A helicopter's tail drive shaft runs down the middle of a thin conical boom. This part holds the first of its bearings on the boom's axis and keeps the boom round there. Datum: boom axis and the part's mid-plane.

- Boom: 165.7 mm outside at the datum plane, wall 1.2 mm, narrowing by 3.1 mm in diameter per 100 mm toward the tail. The part slides in from the wide front end and is bonded.
- Bearing: a rubber-sleeved unit, 52 mm outside and 16 mm long, centred on the datum and bonded in.
- A 5 mm cable passes 54 mm from the axis, on the left.
- The shaft turns at 2,520 rpm; the load is its own weight and slight imbalance.
- Mass this far behind the rotor upsets the balance.
- Quantity: 20 a year.

The load is small, so the part is shaped by its two bonded joints and its mass. It is a disc laser-cut from 10 mm 6061-T6 plate; afterwards only the edges of two holes are broken, by hand.

The edge is cut square although the boom tapers. At 162.76 mm across, the disc has 0.18 mm of radial room at its rear face and about 0.34 mm at the front, which the adhesive fills. The thickness gives the bond 10 mm of width on the boom and on the bearing's sleeve. The centre hole is 52.1 mm.

Six round holes of 39 mm take out most of the middle. They leave rims of about 8 mm inside and outside, and spokes of 14 mm at the narrowest. One hole is centred on the left, so the cable passes with ample room and needs no opening of its own. But left loose there, it would chafe on the hole's bare edge. So it is put in a protective sleeve and tied to the spoke below it with two cable ties, crossed over it: a tie straight round the spoke would lie along the cable and not grip it. The ties run through this hole and the next one down, so the edges of both are broken by 0.5 mm. The spoke draws the cable about 16 mm off its line, to 48 mm from the axis, which it follows easily and well clear of the bearing. All this is done before the disc is bonded in, as the place can hardly be reached afterwards.

The part in CadQuery (millimetres):

```python
"""Front former, about its middle: z runs aft along the boom, x points down and y to the right."""

import cadquery as cq

BOOM_LONG = 2950
BOOM_ROOT_D = 190
BOOM_END_D = 98
BOOM_WALL = 1.2
BOND = 0.3
FORMER = 10
FORMERS = (780, 1560, 2340)
SUPPORT_D = 52


def boom_radius(z):
    return (BOOM_ROOT_D + (BOOM_END_D - BOOM_ROOT_D) * z / BOOM_LONG) / 2


k = 0

outside = round(boom_radius(FORMERS[k] + FORMER / 2) - BOOM_WALL - 0.6 * BOND, 2)
disc = (
    cq.Workplane("XY")
    .workplane(offset=-FORMER / 2)
    .circle(outside)
    .circle(SUPPORT_D / 2 + 0.05)
    .polarArray((outside + SUPPORT_D / 2) / 2, 30, 360, 6)
    .circle((outside - SUPPORT_D / 2) / 2 - 8)
    .extrude(FORMER)
)
# The sleeved cable is tied to the spoke between the left hole and the next one down, so their edges are broken
disc = (
    disc.edges("%CIRCLE")
    .filter(lambda e: e.Center().x > -1 and e.Center().y < -1)
    .chamfer(0.5)
)

result = disc
```
